The nose of a video-flying airplane opens for the battery, and this lid closes it and carries the camera's deck. With x to the left from the middle, y aft from the wing's leading edge and z up from the belly, the opening's rim runs level at z = 51 from y = -131 to -61, then climbs through z = 66 at y = -44 to the roof at z = 82. The lid continues the body's skin, 60 mm wide at y = -123 and 74 at y = -56.

In front the body offers a pocket 17 mm wide, reaching to y = -139 under a roof at z = 57. At the rear a 10 x 2 mm magnet lies with its top at z = 67, y = -50, flush in a ledge 18 mm wide that begins at y = -57.5. The deck, notched 26 mm wide from its rear edge to y = -84, is 2 mm thick, up to 58 mm wide, from y = -127 to -65, with its top at z = 65. A circuit board of 24 x 28 mm hangs under it at y = -107.5, and its lead must come up behind the camera. The battery's plug lies below, 16 mm wide and up to z = 54, from y = -93 to -70. Up to 60 g rides on the deck, at 3 g. The lid is opened by hand at every flight; 10,000 a year.

A lid opened at every flight should need no tool, so it hooks in front and snaps at the rear. The front tongue is 16 mm wide and reaches 7 mm under the nose; behind, a 10 x 2 mm magnet sits over the body's own. The sloping rear edge lets that end lift first.

It is moulded in foam, which matches the body and forms the curved skin and the recesses in one piece. The mould opens up and down, so everything is shaped to leave that way. The deck lies in a recess with 0.2 mm around it and rests on the foam, which takes the 1.8 N of the gear at 3 g. Below is a bay 27 mm wide for the circuit board, and behind it a window 20 mm wide for the camera's lead. A hollow up to z = 57 clears the battery's plug by 3 mm.

The seam has a 0.3 mm gap in front and, measured along y, at the rear; square to the slope that leaves 0.15 mm at its foot. The level rim rests on the body. A 2 mm pilot hole at x = 17, y = -110 takes a tapping screw for the deck. Foam holds a thread poorly, so the deck is also glued to the floor of its recess.

The seat of the lid's magnet runs out through the lid's rear edge, 10.1 mm wide. Closed there, it would leave foam only 1 to 1.5 mm thick behind the magnet, and foam needs about 3 mm to fill. The magnet is glued in against the seat's round front end.

The part in CadQuery (millimetres):

```python
"""Camera hatch."""

import math
import cadquery as cq

DRAFT = 1                       # degrees, on moulded faces
GLUE = 0.1                      # room for glue
POD = [(-160, 2, 36, 40, 38, 2, 2), (-157, 9, 28, 49, 38, 2, 2), (-150, 17, 21, 60, 39, 2, 2),
       (-139, 24, 15, 70, 40, 2.1, 2.1), (-123, 30, 9, 77, 41, 2.2, 2.2), (-103, 34, 4, 81, 41, 2.5, 2.4),
       (-82, 36, 1, 82, 41, 3, 2.6), (-56, 37, 0, 82, 41, 3.6, 2.8), (-20, 37, 0, 81, 41, 4.4, 3),
       (20, 36, 0, 81, 42, 4.5, 3), (60, 34, 2, 82, 45, 4.5, 3), (87, 32, 4, 84, 49, 4.5, 2.8),
       (102, 30, 9, 86, 53, 4.5, 2.6), (118, 27, 24, 88, 59, 4.5, 2.3), (137, 24, 42, 90, 64, 4.5, 2)]
CEILING = 60
HATCH_Y, RIM_Z, DECK_Z, HATCH_GAP = -131, 51, 65, 0.3
HATCH_REAR = [(-61, RIM_Z), (-51, 57), (-44, 66), (-41, 76), (-40.5, 95)]
HOOP = [(-64, DECK_Z), (-52, 86)]
LEDGE_Y = -57.5
LEDGE_Z = 67
WINDOW_Y, WINDOW_HALF = -80, 10
LIP_Y, LIP_Z, LIP_HALF = -138, 57, 8  # the hatch's tongue
MAGNET_D, MAGNET_H, LATCH_Y = 10, 2, -50
DECK_SIDE, DECK_FRONT, DECK_NOTCH = [(29, -65), (25.5, -96), (14, -123)], -127, (13, -84)
DECK_SCREW = (17, -110)
BAY_Y, BAY_HALF = (-122.5, -88), 13.5  # the circuit board's room under the deck
PLY = 2


def even(rows, count):
    """Rows at even steps, on curves that pass through the given ones without overshooting."""
    steps = [math.hypot(b[0] - a[0], max(abs(v - u) for u, v in zip(a[1:4], b[1:4]))) for a, b in zip(rows, rows[1:])]
    rates = [[(v - u) / h for u, v in zip(a, b)] for a, b, h in zip(rows, rows[1:], steps)]
    slopes = [rates[0], *([2 * p * q / (p + q) if p * q > 0 else 0 for p, q in zip(a, b)] for a, b in zip(rates, rates[1:])), rates[-1]]
    out = []
    for i in range(count):
        s, k = i * sum(steps) / (count - 1), 0
        while k < len(steps) - 1 and s > steps[k]:
            s, k = s - steps[k], k + 1
        t, h = s / steps[k], steps[k]
        out.append([(1 + 2 * t) * (1 - t) ** 2 * a + t * (1 - t) ** 2 * h * p + t * t * (3 - 2 * t) * b + t * t * (t - 1) * h * q
                    for a, b, p, q in zip(rows[k], rows[k + 1], slopes[k], slopes[k + 1])])
    return out


def oval(y, half, low, high, mid, n_high, n_low):
    """The +x half of a section across y."""
    fine = []
    for k in range(401):
        across, up = math.sin(k * math.pi / 400) * (k < 400), math.cos(k * math.pi / 400)
        n, reach = (n_high, high - mid) if up > 0 else (n_low, low - mid)
        fine.append(cq.Vector(half * across ** (2 / n), y, mid + reach * abs(up) ** (2 / n)))
    run = [0]
    for a, b in zip(fine, fine[1:]):
        run.append(run[-1] + (b - a).Length)
    points = [fine[0]]
    for k in range(1, 14):
        s = run[-1] * k / 14
        i = sum(r <= s for r in run) - 1
        points.append(fine[i] + (fine[i + 1] - fine[i]) * ((s - run[i]) / (run[i + 1] - run[i])))
    points.append(fine[-1])
    ways = [cq.Vector(way * run[-1] / 14, 0, 0) for way in (1, -1)]
    side = cq.Edge.makeSpline(points, tangents=ways, parameters=list(range(15)), scale=False)
    return cq.Wire.assembleEdges([side, cq.Edge.makeLine(points[-1], points[0])])


def body(rows, count):
    return cq.Workplane(obj=cq.Solid.makeLoft([oval(*row) for row in even(rows, count)]))


def prism(outline, plane, depth, draft=0.0):
    """An outline drawn out from its plane; a positive draft narrows it."""
    if draft >= 0:
        return cq.Workplane(plane).polyline(outline).close().extrude(depth, taper=draft)
    # A widening prism keeps its corners sharp as a loft
    near = cq.Wire.makePolygon([cq.Vector(x, y) for x, y in outline], close=True)
    far = near.offset2D(abs(depth) * math.tan(math.radians(-draft)), "intersection")[0]
    solid = cq.Solid.makeLoft([near, far.translate(cq.Vector(0, 0, depth))], True)
    return cq.Workplane(obj=solid.moved(plane.location))


def span(a, b, c, d):
    """The corners of a rectangle, a to b by c to d."""
    return [(a, c), (b, c), (b, d), (a, d)]


def level(z):
    return cq.Plane.XY((0, 0, z))


def deck(z, height, grow=0.0):
    (x0, y0), (x1, y1), (x2, y2) = DECK_SIDE
    notch = (
        cq.Workplane("XY", origin=(0, y0, z - 1))
        .rect(2 * (DECK_NOTCH[0] - grow), 2 * (y0 - DECK_NOTCH[1] - grow))
        .extrude(height + 2)
        .edges("|Z").fillet(4)
    )
    return (
        cq.Workplane("XY", origin=(0, 0, z))
        .moveTo(x0 + grow, y0 + grow)
        .threePointArc((x1 + grow, y1), (x2 + grow, y2 - grow))
        .threePointArc((0, DECK_FRONT - grow), (-x2 - grow, y2 - grow))
        .threePointArc((-x1 - grow, y1), (-x0 - grow, y0 + grow))
        .close()
        .extrude(height)
        .cut(notch)
    )


def above_seam(front):
    """The left half of the room that the hatch takes, from front back to its seam with the pod."""
    return prism([(front, RIM_Z), *((y - HATCH_GAP, z) for y, z in HATCH_REAR), (front, HATCH_REAR[-1][1])], cq.Plane.YZ(), 60, -DRAFT)


def hatch_outside():
    """The camera hatch as its mould's cavity forms it."""
    half = (
        body(POD, 40)
        .intersect(above_seam(HATCH_Y + HATCH_GAP))
        .cut(prism([(-140, DECK_Z), *HOOP, (-140, HOOP[1][1])], cq.Plane.YZ((-1, 0, 0)), 44))
        .union(prism([(LIP_Y, RIM_Z), (HATCH_Y + 3, RIM_Z), (HATCH_Y + 3, LIP_Z - 0.1), (LIP_Y + 1.5, LIP_Z - 0.1), (LIP_Y, LIP_Z - 1.5)], cq.Plane.YZ(), LIP_HALF))
    )
    screw = cq.Workplane("XY", origin=(*DECK_SCREW, DECK_Z)).circle(1).extrude(-10)
    return half.union(half.mirror("YZ")).cut(deck(DECK_Z - PLY, PLY + 0.5, 0.2)).cut(screw)


def hatch_inside():
    """The hollow under the hatch, the circuit board's room, the window, the room of the body's ledge and the seat of the magnet."""
    # The magnet's seat runs out through the rear edge, where foam behind it would be too thin to fill
    seat = (
        cq.Workplane("XY", origin=(0, LATCH_Y + 6, LEDGE_Z + MAGNET_H))
        .slot2D(MAGNET_D + GLUE + 12, MAGNET_D + GLUE, 90)
        .extrude(-4)
    )
    return (
        prism([(-11, -122), (11, -122), (17, -95), (17, -56), (-17, -56), (-17, -95)], level(RIM_Z - 3), 9, 2)
        .union(prism(span(-BAY_HALF, BAY_HALF, *BAY_Y), level(DECK_Z - 1), RIM_Z - DECK_Z - 2, -DRAFT / 2))
        .union(prism(span(1 - WINDOW_HALF, WINDOW_HALF - 1, BAY_Y[1] - 1, WINDOW_Y + 1), level(CEILING), RIM_Z - CEILING - 3, -DRAFT / 2))
        .union(prism(span(-WINDOW_HALF, WINDOW_HALF, WINDOW_Y, LEDGE_Y - 0.5), level(RIM_Z - 3), 32, DRAFT / 2))
        .union(prism(span(-WINDOW_HALF + 0.3, WINDOW_HALF - 0.3, LEDGE_Y - 2, -40), level(LEDGE_Z), -19, -DRAFT / 2))
        .union(seat)
    )


result = hatch_outside().cut(hatch_inside())
```
